Above a pipe cutter's saw blade we want a strip that stops chips and keeps hands off the upper teeth.

The blade is 160 mm across and cuts 4.5 mm wide. The strip is carried by a flat steel guard plate, 3 mm thick, whose rim is an arc of 92 mm radius about the blade's axis and 62° long. Counted from the plate's back face, the teeth run from 16 to 20.5 mm.

The strip should cover at least 75° of the blade and reach at least 10 mm past the teeth. It also carries a thin curved arrow plate, 12 mm wide, held by two 3 mm rivets at 16.5° either side of the middle, 18 mm from that back face. Knocks and wet chips are its daily life. 200 a year.

The plate's rim sets the inner radius at 92 mm, so the strip lies on the rim for welding and clears the teeth by 12 mm, enough for chips to pass.

It is 37 mm wide. Starting level with the plate's back face, it reaches 16.5 mm past the teeth. It covers 84° of arc, so the front and back of the blade stay open. The blade's outer side is open too: the strip keeps hands off from above only, and fingers that reach in under its free edge meet the teeth after 16.5 mm. So the strip as drawn fails to keep hands off the upper teeth. A flat steel side plate must be added at the free edge, over the whole arc and down to just clear of the collar that clamps the blade. Screwed to tabs that are welded to the strip before plating, it comes off for a change of blade. The open front and back remain a limit to state in the instructions, with the rule that hands stay away until the blade stands still.

The strip is 2.5 mm S355, which welds readily to the steel plate and takes knocks. A laser cuts the flat blank with its two 3.2 mm rivet holes, and rolls bend it to the radius. With one plain bend and no flanges, it needs no press tool at 200 a year. It is zinc-plated after welding, so the joint is protected too.

The model, in FreeCAD:

```python
"""Guard band."""

import FreeCAD as App
import Part
from FreeCAD import Vector

GUARD_R = 92
GUARD_T = 2.5
GUARD_W = 37
GUARD_ARC = 84
ARROW_Z = 18
ARROW_RIVETS = (-16.5, 16.5)
ARROW_RIVET_D = 3


def across(at, y, way=1, turn=0):
    """A place at (x, z) and y, with its Z along way * Y and its X turned up by turn."""
    turned = App.Rotation(Vector(0, 1, 0), -turn) * App.Rotation(Vector(1, 0, 0), -90 * way)
    return App.Placement(Vector(at[0], y, at[1]), turned)


def rod(place, d, length):
    return Part.makeCylinder(d / 2, length).transformed(place.toMatrix())


radius = GUARD_R
thickness = GUARD_T
arc = GUARD_ARC
start = 0
width = GUARD_W

origin = Vector(0, 0, 0)
z_axis = Vector(0, 0, 1)

profile = Part.Face(Part.makePolygon([
    Vector(radius, 0, start),
    Vector(radius + thickness, 0, start),
    Vector(radius + thickness, 0, start + width),
    Vector(radius, 0, start + width),
    Vector(radius, 0, start),
]))
part = profile.rotated(origin, z_axis, 90 - arc / 2).revolve(origin, z_axis, arc)
part = part.cut([
    rod(across((0, ARROW_Z), 0), ARROW_RIVET_D + 0.2, 2 * radius).rotated(origin, z_axis, a)
    for a in ARROW_RIVETS
])

result = part
Part.show(result)
```
